Each end of a fork truck's lifting cylinder is held between two steel plates by a pin. Both ends use the same one.

- Two 12 mm plates, 31 mm apart, each with a reamed 25 mm hole. They are welded in place, so their outer faces may stand up to 1 mm further apart than drawn.
- Between them sits the cylinder's eye, 30 wide, with a 25.1 mm bore at the foot.
- Greatest force: 19.6 kN along the cylinder, at the relief valve's pressure. The foot's pin carries all of it.
- The eye swings only slightly; the pin must not turn or wander.
- It goes in from the front, where 31 mm stay free once the body is closed, and must come out again for service. At the foot, the edge of a floor plate stands 64 mm behind the second plate.
- Indoors, some oil; 400 a year.

Shear is mild: half of the 19.6 kN over 409 mm², the section left round the head's thread, is 24 MPa. Bending decides. With the eye's load spread over 30 mm and the plates' centres 43 apart, 9.8 kN × 14 mm / 1519 mm³ = 90 MPa. Quenched and tempered 42CrMo4 takes that easily and resists wear in the eye.

The pin is turned from bar and zinc plated. A 33 mm head, 3 thick, stops it at the first plate. Under the head, 11 mm are turned to 25.05, tight in that plate, so the pin neither turns nor wanders. The rest is 24.92 and slides through eye and second plate.

A groove of 23.9 mm takes a standard circlip. It begins 56 mm under the head, 1 mm more than the plates' 55, to cover their welding scatter. The tail is chamfered to find the holes.

For service the pin is drawn out by its head, which has an M10 thread on its axis, 15 deep. A flat head would give nothing to pull on: the seat, up to 0.05 mm oversize, holds with some 9 to 16 kN at a friction of 0.12, and the 59 mm behind the tail at the foot are too few to swing a hammer. With the circlip off, an M10 screw of class 8.8, good for over 25 kN, draws the pin into a sleeve set on the plate. The sleeve is 35 mm inside and 20 deep, and no more than 42 outside, as the chassis lies 28 mm below the pin's axis at the foot. The body's front panel must be off for this, as the pin is 63.3 mm long. At the foot, the forks' carriage must also be raised, as its heel plate, when down, stands 49 mm in front of the first plate. It must rest on props before the pin is drawn, for the cylinder then no longer holds it up.

The model, in FreeCAD:

```python
"""Ram pin."""

import FreeCAD as App
import Part
from FreeCAD import Vector

CIRCLIP = {15: (1, 14.3, 1.1, 2.2), 20: (1.2, 19, 1.3, 2.6), 25: (1.2, 23.9, 1.3, 3)}  # DIN 471: thickness, groove, slot, width
LEAD, PIN_PLAY = 0.5, 1  # chamfer on the head's edge; room under a pin's circlip for the scatter of welded lugs
LEG_W = 75
CHEEK_T = 6
BOGIE_PIN = 15
RAM_PIN = 25
LUG_T, LUG_GAP = 12, 31
DRAW_THREAD, DRAW_DRILL, DRAW_DEPTH = 10, 8.5, 15  # M10 in the head, for the screw that draws the pin out; the tap drill goes 3 deeper
HINGE_PIN = 20
FOOT_IN = 40
FOOT_T = 6


def turned(profile):
    """Revolves (radius, height) points about the Z axis."""
    points = [Vector(r, 0, z) for r, z in profile]
    face = Part.Face(Part.makePolygon(points + points[:1]))
    return face.revolve(Vector(0, 0, 0), Vector(0, 0, 1), 360)


def pin_profile(d, grip, seat):
    """A headed pin with a DIN 471 groove, tight in the first plate; z = 0 lies under the head."""
    _, groove, width, _ = CIRCLIP[d]
    r, head, z = d / 2 - 0.04, d / 2 + 4, -grip - PIN_PLAY
    return [(0, 3), (head - LEAD, 3), (head, 3 - LEAD), (head, 0), (d / 2 + 0.025, 0), (d / 2 + 0.025, 1 - seat), (r, 0.5 - seat), (r, z), (groove / 2, z), (groove / 2, z - width), (r, z - width), (r, z - width - 2), (r - 1, z - width - 3), (0, z - width - 3)]


PINS = {"Bogie pin": (BOGIE_PIN, LEG_W, CHEEK_T), "Ram pin": (RAM_PIN, LUG_GAP + 2 * LUG_T, LUG_T), "Tiller pin": (HINGE_PIN, 2 * (FOOT_IN + FOOT_T), FOOT_T)}
name = "Ram pin"

pin = turned(pin_profile(*PINS[name]))
end = 3 - DRAW_DEPTH  # from the head's face
pin = pin.cut(turned([(0, 3), (DRAW_THREAD / 2, 3), (DRAW_THREAD / 2, end), (DRAW_DRILL / 2, end), (DRAW_DRILL / 2, end - 3), (0, end - 3)]))

result = pin
Part.show(result)
```
